- On the breaker door of a switchgear panel, this piece shows the operator where the racking crank goes in. The panel's marking colour is green, on a dark plastic fascia.
- Datum: the axis of the crank port.
- A guide sleeve passes through with a 40 mm shank. Its 56 mm flange lies in front and clamps the piece to the fascia.
- The flange must seat 2 mm in front of the fascia, because the sleeve's inner end is set from there.
- The fascia's flat face ends 44.5 mm below the axis. To the right, a screw head begins about 109 mm from it.
- No load but the clamping, and knocks from the crank.
- Indoors, -5 to 40 °C, condensation possible.
- 2,000 a year, one on each panel.

A coloured sheet does this job without paint, so knocks from the crank don't wear the green away. The plate is laser-cut from 2 mm green acrylic, which needs no tool at 2,000 a year. That thickness also puts the sleeve's flange where it has to seat.

The outline is a slot shape, 126 x 75 mm with fully rounded ends. Round the 56 mm flange, (75 - 56) / 2 = 9.5 mm of green shows above and below, and 35 mm on each side. The lower edge stays about 7 mm inside the fascia's flat face, and the right end is about 46 mm short of the screw head.

The 40.5 mm hole leaves 0.25 mm round the sleeve's shank. The flange covers the hole's edge and presses on a ring nearly 8 mm wide, so the clamping force is spread.

The part in OpenSCAD (millimetres):

```openscad
// Port plate.

$fn = 192;

DOOR_FACE = -28;
FASCIA_T = 3;
FASCIA_FACE = DOOR_FACE - FASCIA_T;
PORT_Y = FASCIA_FACE - 2;

w = 126;
h = 75;
r = 37.5;
t = FASCIA_FACE - PORT_Y;
hole = 40.5;

module slot(w, r) {
    hull()
        for (side = [-1, 1])
            translate([side * (w / 2 - r), 0])
                circle(r);
}

module plate() {
    rotate([90, 0, 0])
        linear_extrude(t)
            difference() {
                slot(w, h / 2);
                circle(d = hole);
            }
}

plate();
```
